An instrument's base is hollow, its upper wall 1.5 or 2 mm thick with its top 53 mm above the bench. On that wall stand three posts, each with an M6 thread 12 mm deep over a 6.6 mm hole. Below each is a bought levelling foot whose M6 stem ends 35 mm above the bench, with a 5.2 mm lock nut. This part joins post and foot through the wall, clamps the post down, and lets the foot be set 5 mm either way. It enters from below through a 13.5 mm hole, and a spanner reaches it and the nut only between 16 and 33 mm above the bench. Each carries up to 100 N on a bench that may be wet. 450 are needed yearly.

The job is a stud above and a nut below, on one axis, so this is a turned part. Stainless 303 cuts freely and needs no plating on a wet bench.

The body is 13 mm across, to pass the hole, and 28 mm long. Its lower end then lies about 23 mm above the bench, and the stem enters about 12 mm. The thread is 17 mm deep: the foot can go 5 mm further in, and 5 mm out it still holds 6.5 mm under the thinner wall, and 7 mm under the thicker.

The stud is 11 mm long. Its first 2 mm are necked to 4.6 mm, so that the shoulder seats on the wall, and the other 9 mm reach into the post. Flats 11 mm across are milled over the lowest 9 mm, 23 to 32 mm above the bench, where the spanner can reach. The lock nut comes just below them.

The part in CadQuery (millimetres):

```python
"""Foot sleeve, stud upward. z = 0 is its lower end, about 23 mm above the bench."""

import cadquery as cq

PITCH = 1
SLEEVE_D, SLEEVE_L, SLEEVE_STUD, SLEEVE_FLATS = 13, 28, 11, 11
SLEEVE_FLAT_H = 9

sleeve = (
    cq.Workplane("XY")
    .circle(SLEEVE_D / 2)
    .extrude(SLEEVE_L)
    .edges("%CIRCLE")
    .chamfer(0.5)
)

stud = (
    cq.Workplane("XY", origin=(0, 0, SLEEVE_L + 2))
    .circle(3)
    .extrude(SLEEVE_STUD - 2)
    .faces(">Z")
    .edges()
    .chamfer(0.7)
)
neck = cq.Workplane("XY", origin=(0, 0, SLEEVE_L)).circle(2.3).extrude(2)
sleeve = sleeve.union(neck).union(stud)

# A blind thread, with its core hole three pitches deeper.
thread = cq.Workplane("XY").circle(6 / 2).extrude(17)
core = cq.Workplane("XY").circle((6 - PITCH) / 2).extrude(17 + 3 * PITCH)
sleeve = sleeve.cut(thread.union(core))

flats = (
    cq.Workplane("XY")
    .pushPoints([(-SLEEVE_D, 0), (SLEEVE_D, 0)])
    .rect(2 * SLEEVE_D - SLEEVE_FLATS, 2 * SLEEVE_D)
    .extrude(SLEEVE_FLAT_H)
)

result = sleeve.cut(flats)
```
